This piece carries the electron source and keeps up to 30 kV from the earthed gun head above it. Its outside is in vacuum at 10⁻⁷ Pa, and the gun is baked at 200 °C. Its inside is in air, filled by the cable plug's silicone nose, 27.6 mm in diameter.

Heights run from the lower end face. There it meets a Kovar cap, 44 mm across, whose 27.9 mm spigot reaches 8 mm up inside. At the top, at height 61, a thin Kovar sleeve with a 44.1 mm bore laps the outside by 5 mm. Both joints must be vacuum-tight for life.

Once they are made, a bellows and a flange with 56 mm bores slide over the piece from below. The load is small: air pushes the cap down with about 60 N. We build 80 a year.

High voltage, a 200 °C bake and permanent vacuum joints call for alumina with metallised ends, brazed to the Kovar. For 80 a year the blank is pressed from powder, turned while still soft, and fired, so no mould for the finished shape is needed. Firing leaves the sizes uncertain by about 1%, or 0.4 mm on 44 mm, but the sleeve and the cap's spigot have only 0.1 mm of play on diameter. So the plain top 11 mm of the outside, the lowest 8 mm of the bore and both end faces are turned with stock to spare, and diamond-ground to size after firing, before they are metallised.

The body follows its neighbours: 44 mm outside, 28 mm bore, 61 mm high, with an 8 mm wall.

The weak place is the outer surface, along which a discharge could creep. From the lower end to the sleeve's edge it is 56 mm in a straight line. Three ribs, 6 mm high and 12 mm apart, stand out 5 mm and bring the path to about 81 mm, or 0.37 kV per mm at 30 kV. Their edges are rounded by 2 mm.

At 54 mm across, the ribs leave 1 mm all round for the bellows and flange that slide over them. The top 11 mm stays plain for the sleeve.

The part in build123d (millimetres):

```python
"""Gun insulator."""

from math import hypot
from build123d import *

HERE = Location()
GUN_TOP = 659
INSULATOR_Z = 594
INSULATOR_D = 44
INSULATOR_BORE = 28
SLEEVE_FREE = 4


def outline(points, plane=Plane.XY):
    """A sketch through (u, v) or (u, v, corner radius)."""
    with BuildSketch(plane) as sketch:
        with BuildLine():
            Polyline(*[p[:2] for p in points], close=True)
        make_face()
        for r in sorted({p[2] for p in points if len(p) > 2}):
            fillet([v for v in sketch.vertices() if any(p[2:] == (r,) and hypot(v.X - p[0], v.Y - p[1]) < 1e-4 for p in points)], r)
    return sketch.sketch


def revolved(points, at=HERE, mode=Mode.ADD):
    """A profile of (radius, z) turned about z."""
    with Locations(at):
        add(Solid.revolve(outline(points, Plane.XZ).face(), 360, Axis.Z), mode=mode)


def stepped(z0, *steps, hole=0, edge=0, at=HERE):
    """A turned shape from z0 through steps of (diameter, up to z), with both ends chamfered by edge."""
    points, z = [], z0
    for d, to in steps:
        points, z = points + [(d / 2, z), (d / 2, to)], to
    if edge:
        (r0, _), (r1, _) = points[0], points[-1]
        points = [(r0 - edge, z0), (r0, z0 + edge), *points[1:-1], (r1, z - edge), (r1 - edge, z)]
    revolved([(hole / 2, z0), *points, (hole / 2, z)], at)


height = GUN_TOP - SLEEVE_FREE - INSULATOR_Z
with BuildPart() as insulator:
    stepped(0, (INSULATOR_D, height), hole=INSULATOR_BORE, edge=0.5)
    for z in (20, 32, 44):  # ribs lengthen the creepage path
        revolved([(21, z), (27, z, 2), (27, z + 6, 2), (21, z + 6)])

result = insulator.part
```
